- Holds a rubber buffer that stops a router's gantry or head at the end of its travel.
- It stands on the flat side of a closed steel tube with a wall of 5 or 6 mm, reached only from outside.
- Buffer: 40 mm in diameter, 25 mm long, with an M8 stud 12 mm long. Its axis is 54 mm above the mounting face and parallel to it.
- The moving part strikes the buffer with a 15 mm plate, 35 to 50 mm above the mounting face.
- Room: in the tightest place a gear rack runs 30 mm to one side of the axis. In another, the tube ends 62 mm behind the buffer's seat.
- Load: with the head at one side, 145 kg of gantry at 0.5 m/s is 18 J. Over 12 mm of buffer travel, with 0.7 kN of motor push, that peaks near 4.4 kN.
- Dusty workshop.
- 900 a year.

A blow 42 mm above the mounting face tries to tip the bracket backward, so the material goes behind the buffer. At 900 a year a sand casting in A356 gives the foot, upright and rib in one piece, with little to machine.

- **Upright, 80 mm high and about 15 mm thick:** it backs the whole buffer.
- **Rib, 12 mm thick at the foot:** it runs from behind the buffer to the rear of the foot and is pressed, not pulled. Just above the foot the stress is 4,400 N × 26.5 mm / 7,300 mm³ = 16 MPa.
- **Foot, 54 × 62 × 10 mm:** it stays 3 mm clear of the rack and ends with the tube. Four M5 screws go into the tube's wall, since no nut can be held inside. The front pair takes about 2.3 kN each.
- **M8 thread, 18 mm deep:** it runs on into the rib, so the 12 mm stud does not bottom.
- **Casting:** 1.2° of draft rises from the sole, and inside corners have 3 mm radii. Only the sole and the buffer's seat are milled, each with about 3 mm of stock.

CAD program (build123d, mm):

```python
"""Buffer bracket. Stands on z = 0; the buffer sits on its face at y = 0."""

from build123d import *

RIGHT = (1, 0, 0)
FRONT = (0, 1, 0)
REAR = (0, -1, 0)
UP = (0, 0, 1)
DOWN = (0, 0, -1)
CUT = Mode.SUBTRACT
CLEAR = {3: 3.4, 4: 4.5, 5: 5.5, 6: 6.6, 8: 9, 10: 11}  # clearance holes
DRAFT, CAST_STOCK, COVE = 1.2, 3, 3  # sand castings: degrees, stock on a machined face, radius of an inside corner


def pair(reach, about=0):
    return (about - reach, about + reach)


def grid(xs, ys, zs):
    """Every point of these coordinates; each is one number or several."""
    xs, ys, zs = (v if isinstance(v, (tuple, list)) else (v,) for v in (xs, ys, zs))
    return [(x, y, z) for x in xs for y in ys for z in zs]


BUFFER_FOOT = (54, 62, 10)
BUFFER_AXIS = 54
BUFFER_HOLES = grid(pair(17), (-26, -50), BUFFER_FOOT[2])


def frame(at, z=UP, x=None):
    """A place whose z axis points along z."""
    x = x or (RIGHT if abs(Vector(z).X) < 0.99 else FRONT)
    return Location(Plane(origin=at, x_dir=x, z_dir=z))


def block(x, y, z, mode=Mode.ADD):
    with Locations((min(x), min(y), min(z))):
        Box(abs(x[1] - x[0]), abs(y[1] - y[0]), abs(z[1] - z[0]), align=Align.MIN, mode=mode)


def rods(points, way, d, length, mode=Mode.ADD):
    with Locations(*[frame(p, way) for p in points]):
        Cylinder(d / 2, length, align=(Align.CENTER, Align.CENTER, Align.MIN), mode=mode)


def holes(points, way, d, depth, sink=None):
    """Holes that enter at the points; sink is a counterbore's diameter and depth."""
    rods(points, way, d, depth, CUT)
    if sink:
        rods(points, way, *sink, CUT)


def outline(points):
    """A face through (u, v) or (u, v, corner radius)."""
    with BuildSketch(mode=Mode.PRIVATE) as sketch:
        Polygon(*[p[:2] for p in points], align=None)
        for u, v, radius in (p for p in points if len(p) == 3):
            fillet(sketch.vertices().sort_by_distance((u, v, 0))[0], radius)
    return sketch.sketch


def mirrored(half):
    """A whole outline from its half at positive u."""
    return half + [(-p[0], *p[1:]) for p in half[::-1]]


def prism(axis, ends, shape, mode=Mode.ADD):
    """Extrudes an outline along an axis; its coordinates are (y, z), (x, z) or (x, y)."""
    plane = {"x": Plane.YZ.offset(min(ends)), "y": Plane.XZ.offset(-max(ends)), "z": Plane.XY.offset(min(ends))}[axis]
    extrude(plane * (outline(shape) if isinstance(shape, list) else shape), abs(ends[1] - ends[0]), dir=plane.z_dir, mode=mode)


def drafted(axis, start, ends, shape):
    """As prism, but the outline holds at start and tapers toward each end."""
    plane = {"x": Plane.YZ, "z": Plane.XY}[axis].offset(start)
    for end in ends:
        way = plane.z_dir * (end - start)
        solid = Solid.extrude(plane * outline(shape).face(), way)
        add(solid.draft(solid.faces() - solid.faces().filter_by(plane), Plane(plane.origin, z_dir=way), DRAFT))


def inside_corners(part):
    """The edges at which two faces meet in a sharp hollow."""
    sides = {}
    for face in part.faces():
        for edge in face.edges():
            sides.setdefault(edge, []).append(face)
    normals = {edge: [face.normal_at(edge @ 0.5) for face in faces] for edge, faces in sides.items() if len(faces) == 2}
    return [edge for edge, (a, b) in normals.items() if a.get_angle(b) > 20 and part.is_inside(edge @ 0.5 + (a - b).normalized() * 0.2)]


def bracket_casting():
    """Poured on its sole."""
    (w, length, t), top, sole, face = BUFFER_FOOT, BUFFER_AXIS + 26, -CAST_STOCK, CAST_STOCK + 1
    with BuildPart() as part:
        drafted("z", sole, [top], mirrored([(w / 2 - 4, -16), (w / 2 - 4, face)]))
        fillet(part.faces().sort_by(Axis.Z)[-1].edges().sort_by(SortBy.LENGTH)[:2], 12)
        drafted("z", sole, [t], mirrored([(w / 2, -length, 4), (w / 2, face)]))
        with BuildPart():
            drafted("z", sole, [top], mirrored([(6, -length), (6, 0)]))
            prism("x", pair(w / 2), [(-8, 0), (-8, top - 8), (-22, top - 8), (8 - length, t + 6), (6 - length, 0)], Mode.INTERSECT)
        fillet(inside_corners(part.part), COVE)
    return part.part


w, length, t = BUFFER_FOOT
with BuildPart() as part:
    add(bracket_casting())
    block(pair(w), (-length, 0), (0, 2 * BUFFER_AXIS), Mode.INTERSECT)
    holes(BUFFER_HOLES, DOWN, CLEAR[5], t)
    holes([(0, 0, BUFFER_AXIS)], REAR, 8, 18)

result = part.part
```
